- Locks a press brake's sheet support in two directions: along its rail and in height.
- Datum: outer edge (x 0) and front face (y 0) of the support's back plate, and the rail's axis (z 0). x runs inward, y forward.
- The rail, 40 in diameter, has its axis 60 behind that face.
- A slide plate moves up and down between y 65 and 80; its edge is at x 34. Friction linings, 9 x 50 x 2, grip both sides of this edge. The front one sits on a jaw plate 10 thick.
- Two M10 clamp levers at x 20: the one at z 15 presses its long stud on the rail, the one at z -42 closes the jaw.
- Bearing housings and shaft clamps reach out to x 45. A neighbouring support may come up to x 0.
- The height lock must hold 1,040 N.
- 40 a year.

One block can serve both levers, since they stand one above the other. It is milled from S235 flat bar, 43 wide, 82 deep and 128 high, and stays 2 clear of the shaft clamps.

A step in its front corner takes the slide plate's edge with 2 mm of side play. The nose behind the plate carries the rear lining. On the other side of the levers a heel stands 1 mm proud, and on it the jaw rocks.

The heel's edge is 13 from the lever and the lining's middle 18.5, so the lining gets 13 / 31.5 = 41% of the lever's force. Two linings at a friction of 0.4 need 1,040 / 0.8 = 1.3 kN, so the lever must pull 3.2 kN. That takes about 6 Nm by hand. The friction is still to be tested.

For the rail's lever the block is bored out to 11 from the rear. This leaves 29 mm of thread, and the long stud turns freely behind it. Two M8 screws from behind hold the block.

The model, in OpenSCAD:

```openscad
// Lock block, drawn where it stands in the press brake, not from the brief's datum:
// x = 0 is the levers' axis and x runs outward, to the back plate's edge at x = 20;
// y runs back, and the back plate's front face is y = -175; the rail's axis is z = 640.

$fn = 96;

eps = 0.01;

// Rotations that turn +z to the front (-y) or the back (+y)
FRONT = [90, 0, 0];
BACK = [-90, 0, 0];

CLEARANCE_M10 = 11;
SUPPORT_T = 15;
BACK_PLATE_Y = -175;
SLIDE_PLATE_Y = -255;
RAIL_LEVER_Z = 655;
HEIGHT_LEVER_Z = 598;
LINING_T = 2;
LOCK_NOSE = -23;
LOCK_JAW_Y = SLIDE_PLATE_Y - LINING_T;

LOCK_BLOCK_SCREW_ZS = [575, 678];

// Holes; tapped ones are drawn at their major diameter.
module drill(point, way, diameter, depth) {
    translate(point)
        rotate(way)
            translate([0, 0, -eps])
                cylinder(d = diameter, h = depth + eps);
}

module lock_block() {
    front = SLIDE_PLATE_Y + SUPPORT_T + LINING_T;
    difference() {
        translate([0, 0, 562])
            linear_extrude(height = 690 - 562)
                polygon([
                    [LOCK_NOSE, BACK_PLATE_Y],
                    [LOCK_NOSE, front],
                    [-12, front],
                    [-12, LOCK_JAW_Y + 1],
                    [13, LOCK_JAW_Y + 1],
                    [13, LOCK_JAW_Y],
                    [20, LOCK_JAW_Y],
                    [20, BACK_PLATE_Y]
                ]);
        drill([0, LOCK_JAW_Y, RAIL_LEVER_Z], BACK, 10, 32);
        drill([0, BACK_PLATE_Y, RAIL_LEVER_Z], FRONT, CLEARANCE_M10, 52);
        drill([0, LOCK_JAW_Y, HEIGHT_LEVER_Z], BACK, 10, 28);
        for (z = LOCK_BLOCK_SCREW_ZS)
            drill([0, BACK_PLATE_Y, z], FRONT, 8, 20);
    }
}

lock_block();
```
